Twelve separately wound teeth close into the stator ring of a servo motor. Each tooth is a stack, 55 mm high, of this sheet; a last sheet of another kind ends the stack.
- Ring: 125 mm outside, 66 mm bore, one tooth every 30 degrees. A shrunk housing presses it together, and the joints must bear.
- Flux: up to 0.73 mWb through a tooth, at 250 Hz.
- Coil: 51 turns of 1.06 mm wire, between radii 35.5 and 54 mm.
- On the tooth's centre line: a 2.3 mm ring peg at radius 58.5, and an end cap's tab, 3.14 mm radially by 1.64, at radius 54.
- The winding machine grips a 3.1 mm wide groove, 1.6 deep, in the back.
- Sheets must hold together without glue or weld.
- 5.2 million a year.

Over five million flat pieces a year call for a progressive die. At 250 Hz, 0.5 mm sheet of M400-50A keeps eddy losses down.

The tooth is 11.5 mm wide: 0.73 mWb over 11.5 x 55 mm is 1.15 T. Half of that flux turns into each side of the yoke, which is 6.6 mm deep at the joint, at 1.0 T. Both leave room for the coil's own field. The shoes leave slot mouths of 4.6 mm.

One flank of the yoke has a tongue 1.5 mm high, the other a matching groove, so neighbours line up. Each yoke is 0.03 mm wider than its twelfth of the circle, which makes the ring bear on its joints when the housing closes on it.

Two round interlocks, 2.5 mm across and half-sheared by 0.25 mm, hold sheet to sheet. The tab's slot lies at the tooth's root, where the flux parts to both sides and misses it least. A 2.5 mm hole takes the peg.

The model, in OpenSCAD:

```openscad
// Tooth lamination.

$fn = 96;
eps = 0.01;

TEETH = 12;
SHEET = 0.5;
TOOTH_PITCH = 360 / TEETH;
STATOR_D = 125;
STATOR_BORE = 66;
YOKE_X = 54;
TOOTH_W = 11.5;
SHOE_X = 35.5;
SHOE_ANGLE = 11;
SHOE_TIP = 1.2;
SLOT_R = 0.5;
TONGUE_R = 59;
TONGUE_W = 4;
TONGUE_H = 1.5;
JOINT_PRESS = 0.03;  // each yoke is this much wider than its twelfth of the circle, so the ring bears on its joints and closes at 125.11
BACK_GROOVE = [3.1, 1.6];
PEG_R = 58.5;
PEG_HOLE = 2.5;
CAP_SLOT = [3.2, 1.7, 0.4];
INTERLOCK_X = [41, 50];
INTERLOCK_D = 2.5;
INTERLOCK_H = 0.25;
INTERLOCK_PRESS = 0.02;

function polar(r, angle) = r * [cos(angle), sin(angle)];
function turn(p, angle) = [p.x * cos(angle) - p.y * sin(angle), p.x * sin(angle) + p.y * cos(angle)];
function arc(centre, r, from, to, steps) =
    [for (i = [0:steps]) centre + polar(r, from + (to - from) * i / steps)];
function inner(points) = [for (i = [1:len(points) - 2]) points[i]];
function reverse(points) = [for (i = [len(points) - 1:-1:0]) points[i]];

SHOE_POINT = polar(STATOR_BORE / 2 + SHOE_TIP, SHOE_ANGLE);

half = (TOOTH_PITCH + JOINT_PRESS / TONGUE_R * 180 / PI) / 2;
back = STATOR_D / 2;
bore = STATOR_BORE / 2;

joint = [
    [YOKE_X / cos(half), 0],
    [TONGUE_R - TONGUE_W / 2, 0],
    [TONGUE_R, TONGUE_H],
    [TONGUE_R + TONGUE_W / 2, 0],
    [back, 0]
];

// One side of the slot, with its corners at the shoe and the yoke rounded
shoe_slope = atan2(SHOE_POINT.y - TOOTH_W / 2, SHOE_X - SHOE_POINT.x);
slot = concat(
    [polar(bore, SHOE_ANGLE), SHOE_POINT],
    arc([SHOE_X + SLOT_R * tan(shoe_slope / 2), TOOTH_W / 2 + SLOT_R], SLOT_R, -90 - shoe_slope, -90, 8),
    arc([YOKE_X - SLOT_R, TOOTH_W / 2 + SLOT_R], SLOT_R, -90, 0, 24)
);

function flank(side) = concat(
    [for (p = slot) [p.x, side * p.y]],
    [for (p = joint) turn(p, side * half)]
);

// One tooth along X, with a tongue on one flank of its yoke and a groove in the other.
module tooth_sketch() {
    difference() {
        polygon(concat(
            flank(1),
            inner(arc([0, 0], back, half, -half, 48)),
            reverse(flank(-1)),
            inner(arc([0, 0], bore, -SHOE_ANGLE, SHOE_ANGLE, 32))
        ));
        translate([back, 0])
            square([2 * BACK_GROOVE[1], BACK_GROOVE[0]], center = true);
        translate([PEG_R, 0])
            circle(d = PEG_HOLE);
        translate([YOKE_X, 0])
            offset(r = CAP_SLOT[2])
                square([CAP_SLOT[0] - 2 * CAP_SLOT[2], CAP_SLOT[1] - 2 * CAP_SLOT[2]], center = true);
    }
}

module lamination() {
    difference() {
        linear_extrude(SHEET)
            tooth_sketch();
        // half-sheared interlocks, round
        for (x = INTERLOCK_X)
            translate([x, 0, -eps])
                cylinder(d = INTERLOCK_D, h = INTERLOCK_H + eps);
    }
    for (x = INTERLOCK_X)
        translate([x, 0, SHEET - eps])
            cylinder(d = INTERLOCK_D + INTERLOCK_PRESS, h = INTERLOCK_H + eps);
}

lamination();
```
